A router's spindle slides up and down on two rails in front of a vertical carriage. The lower end of this space is open to chips from the cutter just below, and needs closing.

Datum: the carriage's rear face and lower edge.
- The carriage is 197 mm wide and 20 mm thick. Its lower edge has two M6 threads, 55 mm either side of the middle and 10 mm from the rear face.
- The rails end 10 mm above the edge and reach 77.5 mm forward.
- The running blocks come down to 13 mm above the edge.
- The spindle's slide passes in front, its inner face 90 mm from the datum.
- Thick work passes beneath: nothing may hang more than 40 mm below the edge.
- 150 a year.

The opening is a plain rectangle, so a flat plate closes it: S235, 8 mm thick, laser-cut, with two drilled 6.6 mm holes, then powder coated.

Its width is the carriage's 197 mm. Its depth has to fall between the rails' front at 77.5 mm and the moving slide at 90 mm. At 86 mm it covers the rails by 8.5 mm and stays 4 mm clear of the slide all the way down.

It sits flat against the carriage's lower edge, so the blocks stop 13 mm above it. With M6 socket heads underneath, it hangs 14 mm below the edge, well inside the 40 mm allowed.

Two screws are enough because the plate carries nothing. The front corners have a 15 mm radius, as they stand out where hands change cutters.

The part in build123d (millimetres):

```python
"""Z end plate. Closes the lower end of the Z ways."""

from build123d import *

RIGHT = (1, 0, 0)
FRONT = (0, 1, 0)
UP = (0, 0, 1)
DOWN = (0, 0, -1)
CUT = Mode.SUBTRACT
CLEAR = {3: 3.4, 4: 4.5, 5: 5.5, 6: 6.6, 8: 9, 10: 11}  # clearance holes


def pair(reach, about=0):
    return (about - reach, about + reach)


def grid(xs, ys, zs):
    """Every point of these coordinates; each is one number or several."""
    xs, ys, zs = (v if isinstance(v, (tuple, list)) else (v,) for v in (xs, ys, zs))
    return [(x, y, z) for x in xs for y in ys for z in zs]


CARRIAGE = (197, 20, 490)
HEAD_HALF = CARRIAGE[0] / 2
END_PLATE, END_PLATE_HOLES = (86, 8), grid(pair(55), CARRIAGE[1] / 2, 0)


def frame(at, z=UP, x=None):
    """A place whose z axis points along z."""
    x = x or (RIGHT if abs(Vector(z).X) < 0.99 else FRONT)
    return Location(Plane(origin=at, x_dir=x, z_dir=z))


def rods(points, way, d, length, mode=Mode.ADD):
    with Locations(*[frame(p, way) for p in points]):
        Cylinder(d / 2, length, align=(Align.CENTER, Align.CENTER, Align.MIN), mode=mode)


def holes(points, way, d, depth, sink=None):
    """Holes that enter at the points; sink is a counterbore's diameter and depth."""
    rods(points, way, d, depth, CUT)
    if sink:
        rods(points, way, *sink, CUT)


def outline(points):
    """A face through (u, v) or (u, v, corner radius)."""
    with BuildSketch(mode=Mode.PRIVATE) as sketch:
        Polygon(*[p[:2] for p in points], align=None)
        for u, v, radius in (p for p in points if len(p) == 3):
            fillet(sketch.vertices().sort_by_distance((u, v, 0))[0], radius)
    return sketch.sketch


def mirrored(half):
    """A whole outline from its half at positive u."""
    return half + [(-p[0], *p[1:]) for p in half[::-1]]


def prism(axis, ends, shape, mode=Mode.ADD):
    """Extrudes an outline along an axis; its coordinates are (y, z), (x, z) or (x, y)."""
    plane = {"x": Plane.YZ.offset(min(ends)), "y": Plane.XZ.offset(-max(ends)), "z": Plane.XY.offset(min(ends))}[axis]
    extrude(plane * (outline(shape) if isinstance(shape, list) else shape), abs(ends[1] - ends[0]), dir=plane.z_dir, mode=mode)


depth, t = END_PLATE
with BuildPart() as part:
    prism("z", (-t, 0), mirrored([(HEAD_HALF, 0), (HEAD_HALF, depth, 15)]))
    holes(END_PLATE_HOLES, DOWN, CLEAR[6], t)

result = part.part
```
